This hatch closes a service opening in the roof of an outdoor washing robot. Take the roof's bend as the datum: above it the roof slopes at 9 degrees, below it at 42, and from 63 mm below it at 59. The opening reaches 131 mm up and 50 mm down from the bend, and 120 mm to each side of the middle. An 8 mm wide sponge strip, 15 mm high when free, lies 1.5 mm outside its edge and should be squeezed by about a third.

The hatch turns on two 4 mm shoulder screws on one axis, 73.7 mm below the bend and 5.3 mm above the plane of the 42 degree slope, which is 8.1 mm above the steeper roof there. The screws enter from the sides and have their heads 142.5 mm from the middle. Two 4 mm thick aluminium lugs, welded under the hatch before it is coated, turn on the same screws, 133 mm to each side. A quarter-turn latch with an M12 body sits 118 mm up; its plate has M3 screws 46 mm to each side, and 14 mm to each side at 10.5 mm further up. A fixed bridge starts 152 mm up. Rain and spray fall on it; 200 a year.

The hatch follows the slopes of 9 and 42 degrees, so it is one sheet with a 33 degree bend over the roof's own. I use 1.5 mm 5052 aluminium, laser-cut and folded, with the skirt's corners welded shut and the whole powder-coated.

Its outer face lies 12 mm above the roof. That leaves 10.5 mm underneath, which squeezes the 15 mm strip by 30%. The sheet is 284 mm wide and reaches 146 mm up, so it overlaps the opening by 22 mm at the sides and 15 mm at the top, more than the strip's 9.5 mm, and still clears the bridge.

An 11 mm skirt on the top and sides stiffens the thin sheet and shields the strip, ending 1 mm above the planes of those two slopes. The low end has no skirt, so water runs out; its middle has a notch 15 mm deep. The 4.2 mm hinge holes are drilled after welding, so that they line up.

The model, in CadQuery:

```python
"""Hatch. Folded from aluminium sheet. The corners of its skirt are welded shut and dressed before it is coated.
The origin is the robot's middle, on the surface that it stands on. The roof's bend runs along Y at X 175, Z 213.2; +X is down the roof."""

from math import cos, hypot, radians, tan
import cadquery as cq

CROWN_X, CROWN_Z, KNEE_X, BROW_X = 31, 236, 175, 222
SLOPE_ANGLE, RAMP_ANGLE = 9, 42
KNEE_Z = CROWN_Z - (KNEE_X - CROWN_X) * tan(radians(SLOPE_ANGLE))
BROW_Z = KNEE_Z - (BROW_X - KNEE_X) * tan(radians(RAMP_ANGLE))
RAMP_L = hypot(BROW_X - KNEE_X, KNEE_Z - BROW_Z)
HATCH_LIFT, HATCH_Y, HATCH_SKIRT, HATCH_OVER, SKIRT_NIP = 12, 142, 11, 15, 2.5
HATCH_T = 1.5
NOTCH_DEEP = 15
NOTCH_Y = 65
NOTCH_MOUTH = 79
HINGE_OVER = 10.5
HINGE_LIFT = 5.3
HINGE_D = 4
HINGE_BORE = HINGE_D + 0.2
LOCK_UP = 118
LOCK_PAD_Y = 46
FINGER_Y = 14
FINGER_SCREW_X = -10.5
LOCK_SCREWS = [(x, s * y) for x, y in ((FINGER_SCREW_X, FINGER_Y), (0, LOCK_PAD_Y)) for s in (-1, 1)]
LOCK_D = 12
CLEAR = {3: 3.4, 4: 4.5, 5: 5.5, 6: 6.6, 8: 8.4}

BEND_R = 2 * HATCH_T  # outside radius of every bend
RELIEF = HATCH_T / 2  # bends stop short of a corner by this much
SEAM = 0.1
KNEE_ANGLE = RAMP_ANGLE - SLOPE_ANGLE
LEAN = tan(radians(KNEE_ANGLE / 2))
KNEE_GAP = SEAM / cos(radians(KNEE_ANGLE / 2))

# Heights above the roof, and places along it from the knee
low, fold = HATCH_LIFT - HATCH_SKIRT, HATCH_LIFT - BEND_R
start = -(KNEE_X - CROWN_X) / cos(radians(SLOPE_ANGLE))
tip = RAMP_L + HATCH_OVER
knee = fold * LEAN
flat_y = HATCH_Y - BEND_R


def flanges(bend_start, bend_end, skirt):
    """The skirts on both sides of a roof panel, with the bends that join them to it."""
    bend = (
        cq.Workplane("XZ", origin=(0, -flat_y, fold))
        .moveTo((bend_start + bend_end) / 2, BEND_R - HATCH_T / 2)
        .rect(bend_end - bend_start, HATCH_T)
        .revolve(90, (0, 0), (1, 0))
    )
    side = cq.Workplane("XZ", origin=(0, -HATCH_Y, 0)).polyline(skirt).close().extrude(-HATCH_T).union(bend)
    return side.union(side.mirror("XZ"))


def cross_bend(x):
    """Section of a bend that runs along Y, ready to be revolved."""
    return (
        cq.Workplane("YZ", origin=(x, 0, fold))
        .moveTo(0, BEND_R - HATCH_T / 2)
        .rect(2 * (flat_y - RELIEF), HATCH_T)
    )


def on_roof(part, angle):
    return part.rotate((0, 0, 0), (0, 1, 0), angle).translate((KNEE_X, 0, KNEE_Z))


# Upper panel with the lock's holes
slope = (
    cq.Workplane("XY", origin=(-LOCK_UP, 0, HATCH_LIFT))
    .moveTo((start + BEND_R + knee) / 2 + LOCK_UP, 0)
    .rect(knee - start - BEND_R, 2 * flat_y)
    .extrude(-HATCH_T)
    .moveTo(0, 0)
    .hole(LOCK_D + 0.5)
    .pushPoints(LOCK_SCREWS)
    .hole(CLEAR[3])
)
front = cq.Workplane("XY", origin=(start, 0, low)).box(
    HATCH_T, 2 * (HATCH_Y - HATCH_T - SEAM), fold - low, centered=(False, True, False)
)
slope_skirt = [
    (start + HATCH_T + SEAM, fold),
    (knee - KNEE_GAP, fold),
    (low * LEAN - KNEE_GAP, low),
    (start + HATCH_T + SEAM, low),
]
slope = (
    slope.union(cross_bend(start + BEND_R).revolve(90, (1, 0), (0, 0)))
    .union(front)
    .union(cross_bend(knee).revolve(KNEE_ANGLE, (0, 0), (1, 0)))
    .union(flanges(start + BEND_R + RELIEF, knee - KNEE_GAP - RELIEF, slope_skirt))
)

# Lower panel with the notch in its edge
ramp = (
    cq.Workplane("XY", origin=(0, 0, HATCH_LIFT))
    .polyline([
        (-knee, -flat_y),
        (tip, -flat_y),
        (tip, -NOTCH_MOUTH),
        (tip - NOTCH_DEEP, -NOTCH_Y),
        (tip - NOTCH_DEEP, NOTCH_Y),
        (tip, NOTCH_MOUTH),
        (tip, flat_y),
        (-knee, flat_y),
    ])
    .close()
    .extrude(-HATCH_T)
)
ramp_skirt = [
    (KNEE_GAP - knee, fold),
    (tip, fold),
    (tip, low + SKIRT_NIP),
    (tip - SKIRT_NIP, low),
    (KNEE_GAP - low * LEAN, low),
]
hinge_bore = (
    cq.Workplane("XZ")
    .moveTo(RAMP_L + HINGE_OVER, HINGE_LIFT)
    .circle(HINGE_BORE / 2)
    .extrude(HATCH_Y + HATCH_T, both=True)
)
ramp = ramp.union(flanges(KNEE_GAP - knee + RELIEF, tip, ramp_skirt)).cut(hinge_bore)

result = on_roof(slope, SLOPE_ANGLE).union(on_roof(ramp, RAMP_ANGLE))
```
